A tubular stay braces one landing leg of a drone against its hub. Each end of the stay needs an eye.
- Stay: tube of 19.05 mm outside and 16.05 mm inside, bonded to the eye. Its end lies 24 mm from the axis of the eye's screw.
- Screw: M5, square to the stay, into a flat lug.
- The lug's face lies 4 mm from the stay's axis. The lug reaches up to 12 mm along the stay from the screw.
- Load: up to 310 N along the stay, push or pull.
- 200 a year, used outdoors.

The tube is wider than the room beside the lug: its radius is 9.5 mm, and the lug's face is 4 mm from the axis. So the eye needs a slim neck that carries the tube clear.

I turn it from 6061-T6 bar, mill two flats and drill the hole. The neck is 13 mm across with a ball end, flattened to 8 mm, which puts one flat on the lug's face. It runs 21 mm from the screw before it widens, past the lug's 12 mm.

A 3 mm flange of the tube's diameter takes the push on its end face. A spigot of 15.85 mm, 14 mm long, leaves 0.1 mm all round for adhesive. At the 5.2 mm hole 55 mm² remains: 310 N gives 5.6 MPa. The lug pulls 4 mm off the stay's axis, which adds some 19 MPa of bending.

The part in CadQuery (millimetres):

```python
"""Stay eye."""

import cadquery as cq

TUBE_WALL = 1.5
SIDES = (1, -1)
STAY_D = 19.05
EYE_R = 6.5
EYE_T = 8
EYE_NECK = 24
EYE_FLANGE = 3
EYE_SPIGOT = 14
EYE_HOLE_D = 5.2

EYE_SPIGOT_R = STAY_D / 2 - TUBE_WALL - 0.1

eye = cq.Workplane("XY").sphere(EYE_R).union(
    cq.Workplane("XZ")
    .polyline([(0, 0), (EYE_R, 0), (EYE_R, EYE_NECK - EYE_FLANGE), (STAY_D / 2, EYE_NECK - EYE_FLANGE), (STAY_D / 2, EYE_NECK), (EYE_SPIGOT_R, EYE_NECK),
               (EYE_SPIGOT_R, EYE_NECK + EYE_SPIGOT), (0, EYE_NECK + EYE_SPIGOT)])
    .close()
    .revolve(360, (0, 0, 0), (0, 1, 0))
)
for s in SIDES:
    eye = eye.cut(
        cq.Workplane("XY")
        .box(STAY_D - EYE_T / 2, 2 * STAY_D, EYE_R + EYE_NECK - EYE_FLANGE)
        .translate((s * (STAY_D + EYE_T / 2) / 2, 0, (EYE_NECK - EYE_FLANGE - EYE_R) / 2))
    )
eye = eye.cut(cq.Workplane("YZ").circle(EYE_HOLE_D / 2).extrude(EYE_T / 2, both=True))

result = eye
```
